This panel closes an opening in the back of a robot's skirt and holds everything that faces the charging dock.

The opening is 96 x 56 mm with 4 mm corners, in a 3 mm ABS wall that leans 3 degrees, its foot inward. Datum: the opening's centre on the wall's outside, y up the wall.

It holds:
- two brass charge strips, 50 x 9 x 4 mm, at y = -5 and -19. Their faces must be plumb over each other and stand out behind everything else. Each takes M3 screws from inside at x = ±15 and a 7 mm contact post at x = 0;
- an infrared receiver, 10 mm in diameter, at x = 0, y = 15;
- two sonars, 16 mm in diameter and 12 mm long, at least 60 mm apart;
- a charge socket with an 8 mm thread;
- two snap-in rocker switches, cut-out 13 x 19.2 mm, grip 2 mm, safe from a passing knock.

The drives can press the strips on the dock with about 130 N at their peak torque. 200 robots a year.

Raised plinths, deep wells and tubes on one small panel would need a costly mould for 200 a year. Powder printing in PA12 makes them in one piece, without tools.

A 3 mm spigot fills the opening with 0.3 mm of play. Behind it a 2 mm lip reaches 3.5 mm past the opening's edge and is bonded to the wall. The dock's push pulls on that bond: 130 N on about 1,100 mm² is about 0.12 MPa, little for toughened epoxy.

The strips lie in recesses 1 mm deep, on plinths. The wall leans, so the lower plinth is 14 × tan 3° = 0.7 mm higher, which sets one face plumb over the other. Each face still leans with the wall, by 0.5 mm over its 9 mm. Clearance holes of 3.4 mm take the screws, and 7.6 mm holes let the contact posts pass freely.

Sonars and receiver sit in tubes 10 mm long, with 0.3 mm of play. The sonars are 72 mm apart. Each switch lies 6 mm deep in a well with a 2 mm floor, the thickness that its clips grip.

The part in FreeCAD (millimetres):

```python
"""Dock panel. The contacts stand on plinths, so that their faces come out behind all else, and each switch lies sunk in a well"""

import math
import FreeCAD as App
import Part
from FreeCAD import Vector

DRAFT = 3
SKIRT_WALL = 3
SONAR_D = 16
SONAR_L = 12
PANEL_W, PANEL_H = 96, 56
INSET_R, INSET_PLAY, INSET_LIP, INSET_LIP_T = 4, 0.3, 3.5, 2
CONTACT_L = 50
CONTACT_W = 9
CONTACT_PITCH = 30
CONTACT_ROWS = (-5, -19)
CONTACT_SEAT = 1
CONTACT_PLINTH = 3
CONTACT_POST_D = 7
REAR_SONAR_X, JACK_X, PANEL_EYE_Y, PANEL_SIDE_X, PANEL_SIDE_Y, RECEIVER_D = 36, 16.5, 15, 37, -11, 10
ROCKER_HOLE = (13, 19.2)
ROCKER_GRIP = 2
ROCKER_WELL = (17, 25)
ROCKER_SINK = 6
CLEAR = {2: 2.4, 2.5: 2.9, 3: 3.4, 4: 4.5, 5: 5.5, 6: 6.6}
Z = Vector(0, 0, 1)
SIDES = (1, -1)


def mirrored(*points):
    """Each point and its twin on the other side."""
    return [(side * x, *rest) for x, *rest in points for side in SIDES]


def level(points, z):
    return [(x, y, z) for x, y in points]


def cylinders(points, diameter, length, along=Z):
    return [Part.makeCylinder(diameter / 2, length, Vector(*p), along) for p in points]


def pad(width, height, radius, length, z=0, points=((0, 0),)):
    """Rounded rectangles extruded from height z; slots, if the radius is half the height."""
    a, b = width / 2, height / 2
    if 2 * radius >= height:
        c = a - b
        curves = [
            Part.LineSegment(Vector(-c, -b, 0), Vector(c, -b, 0)),
            Part.Arc(Vector(c, -b, 0), Vector(a, 0, 0), Vector(c, b, 0)),
            Part.LineSegment(Vector(c, b, 0), Vector(-c, b, 0)),
            Part.Arc(Vector(-c, b, 0), Vector(-a, 0, 0), Vector(-c, -b, 0)),
        ]
    else:
        c, d = a - radius, b - radius
        m = radius * math.sqrt(0.5)
        curves = [
            Part.LineSegment(Vector(-c, -b, 0), Vector(c, -b, 0)),
            Part.Arc(Vector(c, -b, 0), Vector(c + m, -d - m, 0), Vector(a, -d, 0)),
            Part.LineSegment(Vector(a, -d, 0), Vector(a, d, 0)),
            Part.Arc(Vector(a, d, 0), Vector(c + m, d + m, 0), Vector(c, b, 0)),
            Part.LineSegment(Vector(c, b, 0), Vector(-c, b, 0)),
            Part.Arc(Vector(-c, b, 0), Vector(-c - m, d + m, 0), Vector(-a, d, 0)),
            Part.LineSegment(Vector(-a, d, 0), Vector(-a, -d, 0)),
            Part.Arc(Vector(-a, -d, 0), Vector(-c - m, -d - m, 0), Vector(-c, -b, 0)),
        ]
    face = Part.Face(Part.Wire([curve.toShape() for curve in curves]))
    return [face.translated(Vector(x, y, z)).extrude(Vector(0, 0, length)) for x, y in points]


def inset(width, height, radius):
    """A spigot that fills an opening of the skirt, and a lip that is bonded behind it."""
    spigot = pad(width - 2 * INSET_PLAY, height - 2 * INSET_PLAY, radius - INSET_PLAY, -SKIRT_WALL)
    lip = pad(width + 2 * INSET_LIP, height + 2 * INSET_LIP, radius + INSET_LIP, -INSET_LIP_T, -SKIRT_WALL)
    return spigot + lip


INSET_BACK = -SKIRT_WALL - INSET_LIP_T
PANEL_SONARS, PANEL_ROCKERS = mirrored((REAR_SONAR_X, PANEL_EYE_Y)), mirrored((PANEL_SIDE_X, PANEL_SIDE_Y))
CONTACT_SCREWS = mirrored(*((CONTACT_PITCH / 2, y) for y in CONTACT_ROWS))
CONTACTS = [(0, y, CONTACT_PLINTH + (CONTACT_ROWS[0] - y) * math.tan(math.radians(DRAFT))) for y in CONTACT_ROWS]  # one plumb over the other

receiver, floor = [(0, PANEL_EYE_Y, 0)], -ROCKER_SINK - ROCKER_GRIP
solids = inset(PANEL_W, PANEL_H, INSET_R)
cuts = []
for points, diameter in ((level(PANEL_SONARS, 0), SONAR_D), (receiver, RECEIVER_D)):
    solids += cylinders(points, diameter + 5, SONAR_L - 2, -Z)
    cuts += cylinders(points, diameter + 0.3, SONAR_L, -Z)
for x, y, seat in CONTACTS:
    solids += pad(CONTACT_L + 3.6, CONTACT_W + 3.6, CONTACT_W, seat + CONTACT_SEAT, points=[(x, y)])
    cuts += pad(CONTACT_L + 2 * INSET_PLAY, CONTACT_W + 2 * INSET_PLAY, CONTACT_W, CONTACT_SEAT, seat, [(x, y)])
cuts += cylinders(level(CONTACT_SCREWS, INSET_BACK), CLEAR[3], SONAR_L)
cuts += cylinders([(0, y, INSET_BACK) for y in CONTACT_ROWS], CONTACT_POST_D + 2 * INSET_PLAY, SONAR_L)
cuts += cylinders([(JACK_X, PANEL_EYE_Y, 0)], 8.4, -INSET_BACK, -Z)
solids += pad(*(v + 4 for v in ROCKER_WELL), 3, floor, points=PANEL_ROCKERS)
cuts += pad(*ROCKER_WELL, 1, -ROCKER_SINK, points=PANEL_ROCKERS)
for x, y in PANEL_ROCKERS:  # cut-out of a 21 x 15 snap-in rocker
    cuts.append(Part.makeBox(*ROCKER_HOLE, -floor, Vector(x - ROCKER_HOLE[0] / 2, y - ROCKER_HOLE[1] / 2, floor)))

panel = solids[0].multiFuse(solids[1:]).removeSplitter()
result = panel.cut(cuts).removeSplitter()
Part.show(result)
```
